A finger-operated latch keeps a quadcopter's raised arm from dropping. Datum: the latch's pivot, a 3 mm pin; x points outward along the arm, z up.

- The pin runs through a fixed lug 5 mm wide and 7 mm long, which rises 3.5 mm above the pin's axis.
- The deck's surface lies at z = -3.5.
- A tooth on the arm, 4 mm wide, rises to z = 1. Its outer face is at x = 18 and pulls outward with up to 75 N in a hard landing. That position scatters by a few tenths from arm to arm, and the arm must have no play.
- A coil spring (5 mm outside, 3.8 mm inside) stands on the deck at x = -9.5 and pushes up with 7 N at 9 mm length.
- The latch must tilt 15 degrees to free the tooth, and must be easy to see.
- 4,000 a year.

The tooth's scatter rules out a plain moulded hook, so the hook is the tip of an M3 set screw, run up to the tooth at assembly. Its thread has 5.4 mm of wall to hold in. The moulded wall stands 0.6 mm behind the tip and catches the tooth if the screw works loose.

The screw lies level with the pivot. The tooth's pull therefore passes through the pin and does not lift the latch.

I mould it in red PA6-GF30, as a hollow lever 43 mm long with 2 mm walls; pin hole and thread are finished afterwards. It is highest near the heel, where the finger presses. The sole is cut away under the heel, which meets the deck at 15 degrees and stops the swing. Bosses beside the lug, with 0.25 mm play each side, guide the lever. A pip in the roof grips the spring's end coil, so that the spring comes off with the latch. A root of 3.8 mm would be no more than the coil's bore, and draft would take it down to 3.7 mm at the tip, too small to grip. So the root is 4 mm, which leaves the coil nearly 0.2 mm of squeeze; the spring is twisted on.

CAD program (CadQuery, mm):

```python
"""Latch."""

import math
import cadquery as cq


def sin(degrees):
    return math.sin(math.radians(degrees))


def cos(degrees):
    return math.cos(math.radians(degrees))


def tan(degrees):
    return math.tan(math.radians(degrees))


def both_sides(half):
    """A closed outline from its half on the +y side."""
    return [*((x, -y) for x, y in half), *reversed(half)]


BLOCK_DRAFT = 0.5
LATCH_RISE = 3.5
LATCH_SWING = 15
LATCH_PIN_D = 3
LATCH_HEEL, LATCH_TIP, LATCH_WALL, LATCH_DRAFT = -18, 25, 2, 4
LATCH_HOOK = 18
HOOK_SCREW_D = 3
HOOK_TAKE_UP = 0.6
LATCH_PLAN = [(LATCH_HEEL, 5.5), (-14.5, 8.8), (LATCH_TIP, 6)]
LATCH_BACK = [(-19, 5.6), (-9, 8.4), (26, 3.4)]
LATCH_CEILING = [(-19, 3.2), (-12.4, 5.5), (-4, 5.5), (26, 1.4)]
LATCH_HEEL_Z = -(LATCH_RISE + LATCH_HEEL * sin(LATCH_SWING)) / cos(LATCH_SWING)
LATCH_SOLE = [(LATCH_HEEL, LATCH_HEEL_Z), (-0.5, -3.2), (13, -LATCH_RISE)]
LUG_HALF = 2.5
LUG_PLAY = 0.25
LATCH_BOSS_HALF = 3.2
SPRING_X = -9.5
PIP_D, PIP_H = 4, 1.5  # grips the spring's end coil, which has a bore of 3.8


def level(z):
    return cq.Workplane("XY", origin=(0, 0, z))


def across(points):
    """A side profile, extruded over the full width of the latch."""
    return cq.Workplane("XZ", origin=(0, 10, 0)).polyline(points).close().extrude(20)


def latch_room():
    """The hollow under the latch. Its outer wall stands just behind the hook screw's tip, and is a second catch."""
    hook = [(LATCH_HOOK + HOOK_TAKE_UP - z * tan(LATCH_DRAFT), z) for z in (-LATCH_RISE, 4)]
    boss_inner, boss_outer = LUG_HALF + LUG_PLAY, 9
    boss_y = (boss_inner + boss_outer) / 2
    bosses = (
        level(7)
        .pushPoints([(0, boss_y), (0, -boss_y)])
        .rect(2 * LATCH_BOSS_HALF, boss_outer - boss_inner)
        .extrude(-7 - LATCH_RISE, taper=BLOCK_DRAFT)
    )
    pip = (
        level(LATCH_CEILING[1][1])
        .center(SPRING_X, 0)
        .circle(PIP_D / 2)
        .extrude(-PIP_H, taper=2)
    )
    return (
        level(-LATCH_RISE)
        .polyline(both_sides(LATCH_PLAN))
        .close()
        .offset2D(-LATCH_WALL, "intersection")
        .extrude(10, taper=LATCH_DRAFT)
        .intersect(across([*LATCH_CEILING, (26, -10), (-19, -10)]))
        .cut(across([*hook, (26, 4), (26, -LATCH_RISE)]))
        .cut(bosses)
        .cut(pip)
    )


def latch_moulding():
    return (
        level(-LATCH_RISE)
        .polyline(both_sides(LATCH_PLAN))
        .close()
        .extrude(13, taper=LATCH_DRAFT)
        .intersect(across([*LATCH_BACK, (26, -10), (-19, -10)]))
        .edges()
        .filter(lambda e: e.Center().z > 0.1 - LATCH_RISE)
        .fillet(1.8)
        .cut(latch_room())
        .cut(across([(-19, LATCH_HEEL_Z), *LATCH_SOLE, (13, -10), (-19, -10)]))
    )


pin_hole = cq.Workplane("XZ", origin=(0, 10, 0)).circle(LATCH_PIN_D / 2).extrude(20)
screw_hole = (
    cq.Workplane("YZ", origin=(LATCH_HOOK, 0, 0))
    .circle(HOOK_SCREW_D / 2)
    .extrude(LATCH_TIP - LATCH_HOOK)
)

result = latch_moulding().cut(pin_hole).cut(screw_hole)
```
